A 5.5 mm control cable runs up a lift mast and over a pulley, and must stay taut as lengths vary. This part grips the cable and slides vertically through an 11.4 mm hole in a fixed plate 9.53 mm thick. Below the plate a compression spring, 14 mm inside and 16.6 mm outside, pushes it down against the cable's pull; the spring is 70 mm long in the middle position. From there the part moves 30 mm up and 20 mm down, then must stop positively. Spring force runs from 9 to 28 N. The cable passes through it lengthwise and is clamped at the lower end by a bought gland with an M12 × 1.5 thread 8 mm long. Indoors; 400 a year.

A hollow stepped pin does the whole job. From below, a head 19.05 mm across and 16 mm high carries the spring and holds the gland in a thread 10 mm deep. Next comes a 13.3 mm guide inside the spring, 40 mm long. Its shoulder meets the plate after 70 − 40 = 30 mm of rise, so the part itself is the upper stop, not the closed spring.

The 11 mm stem slides in the plate with 0.4 mm of play. A groove near its top takes a clip that lands on the plate after 20 mm of descent.

The cable's passage is 8.5 mm wide below and 6.5 mm above. The narrow part leaves 1.25 mm of wall under the clip groove, enough for these forces. It is drilled from both ends, since the pin is 121 mm long. Free-cutting steel 11SMnPb30 suits all this turning and drilling; zinc plating protects it.

The part in OpenSCAD (millimetres):

```openscad
// Tensioner. Slides in the fixed plate; its gland grips the control cable, which hangs slack below it.

$fn = 96;

IN = 25.4;
THICK = 9.53;
FINE = 1.5;  // pitch of the gland's M12 thread
LOOM_D = 5.5;
TENSION_L = 70;
TENSION_RANGE = [-20, 30];
CHAMFER = 1.3;
// [diameter, height] of each step, from the base up
TENSIONER = [
    [0.75 * IN, 16],
    [13.3, TENSION_L - TENSION_RANGE[1]],
    [11, TENSION_RANGE[1] + THICK - TENSION_RANGE[0]],
    [9, 1.15],
    [11, 4]
];
eps = 0.01;

last = len(TENSIONER) - 1;

// Height of the base of step i
function base(i) = i == 0 ? 0 : base(i - 1) + TENSIONER[i - 1][1];

// A drilled hole up from the base, with its conical point beyond depth.
module drill(d, depth) {
    rotate_extrude()
        polygon([[0, -eps], [d / 2, -eps], [d / 2, depth], [0, depth + 0.3 * d]]);
}

// The stepped shaft, chamfered at both ends
module blank() {
    rotate_extrude()
        polygon([
            [0, 0],
            [TENSIONER[0][0] / 2 - CHAMFER, 0],
            for (i = [0:last], top = [0, 1])
                [
                    TENSIONER[i][0] / 2,
                    top == 0
                        ? base(i) + (i == 0 ? CHAMFER : 0)
                        : base(i + 1) - (i == last ? CHAMFER : 0)
                ],
            [TENSIONER[last][0] / 2 - CHAMFER, base(last + 1)],
            [0, base(last + 1)]
        ]);
}

difference() {
    blank();
    translate([0, 0, -eps])
        cylinder(d = LOOM_D + 1, h = base(last + 1) + 2 * eps);
    drill(8.5, 52);
    drill(12 - FINE, 14);
    translate([0, 0, -eps])
        cylinder(d = 12, h = 10 + eps);
}
```
